We need a block that fixes one leg of a plastic shell to a 3 mm steel base plate. Take the base's top face and the product's centre plane as datums. The base has two M3 tapped holes at 64 and 73 mm from the centre plane, and its edge is at 86. The inside of the shell's leg stands at 87.6, 4.8 above the base, and leans inward 3° toward the top. An M4 x 12 screw comes through it there, square to the leg, and reaches about 7 mm past its inner face.

The shell is lowered over the block from above and must not jam. The leg's upright corners curve in close by, so keep the block's two upright outer edges back by at least 1.5 mm. If someone steps on one side of the shell, this leg takes 675 N downward. Floors get mopped. We need 2,000 a year.

The block only has to carry a thread and stand firmly on the base, so I saw it from 9 mm square aluminium bar. The saw cut is made at 3°, which gives the leaning face with no extra milling. That face stops 0.15 mm short of the leg: the shell drops on freely and the screw then draws the two together. The upright edges of the face have 2 mm bevels to clear the leg's corners.

The M4 thread is 8.5 mm deep for 7 mm of screw. Its drilled hole ends about 2 mm short of the nearer M3 hole, so the two don't meet. At 675 N the M4 screw sees 77 MPa in shear. The load acts about 3.5 mm beyond the base's edge, and the nearer M3 screw, 13 mm inside that edge, holds the block down with some 180 N. Powder coat protects the bar from wet floors.

The model, in build123d:

```python
"""Leg block. Its end leans as the shell's leg does. The origin is on the deck, in the middle of the product's width."""

from math import cos, radians, sin
from build123d import *

UP = (Align.CENTER, Align.CENTER, Align.MIN)
DOWN = (Align.CENTER, Align.CENTER, Align.MAX)
CLEAR = {2: 2.4, 3: 3.4, 4: 4.5}  # clearance holes by thread
PITCH = {2: 0.4, 3: 0.5, 4: 0.7, 5: 0.8}


def polar(r, angle):
    return r * cos(radians(angle)), r * sin(radians(angle))


def heading(azimuth, elevation=0):
    return Vector(*polar(cos(radians(elevation)), azimuth), sin(radians(elevation)))


WALL = 3.9  # the mean of a 6 mm sheet draped over a raised tool, which leaves the inside exact and the crown thickest
LEG_SCREW_AT, LEG_LEAN = (91, 91.5, 11), 3


def seat(at, azimuth, lean, sx=1, sy=1):
    """A flat seat on the shell: z is its outward normal, x runs down the slope."""
    return Plane(*(Vector(v.X * sx, v.Y * sy, v.Z) for v in (Vector(at), heading(azimuth, -lean), heading(azimuth, 90 - lean))))


FOOT_H = BASE_T = 3
DECK = FOOT_H + BASE_T
BASE_Y = 86
BLOCK_W, BLOCK_FROM, BLOCK_SCREW_Y, BLOCK_THREAD = 9, 60, (64, 73), 8.5  # square bars that take the shell's screws
BLOCK_PLAY, BLOCK_BEVEL = 0.15, 2  # the shell drops over the blocks, whose bevels clear the corners of its legs, and its screws draw them in
BLOCK_FACE = seat((0, LEG_SCREW_AT[1], LEG_SCREW_AT[2] - DECK), 90, 90 - LEG_LEAN).offset(-WALL - BLOCK_PLAY)

with BuildPart() as block:
    with Locations((0, BLOCK_FROM)):
        Box(BLOCK_W, BASE_Y, BLOCK_W, align=(Align.CENTER, Align.MIN, Align.MIN))
    split(bisect_by=BLOCK_FACE, keep=Keep.BOTTOM)
    sides = block.faces().sort_by(Axis.Y)[-1].edges().sort_by(Axis.X)
    chamfer([sides[0], sides[-1]], BLOCK_BEVEL)
    with Locations(BLOCK_FACE.location):
        Cylinder(2, BLOCK_THREAD, align=DOWN, mode=Mode.SUBTRACT)
        Cylinder((4 - PITCH[4]) / 2, BLOCK_THREAD + 3 * PITCH[4], align=DOWN, mode=Mode.SUBTRACT)
    with Locations([(0, y) for y in BLOCK_SCREW_Y]):
        Cylinder(CLEAR[3] / 2, BLOCK_W, align=UP, mode=Mode.SUBTRACT)

result = block.part
```
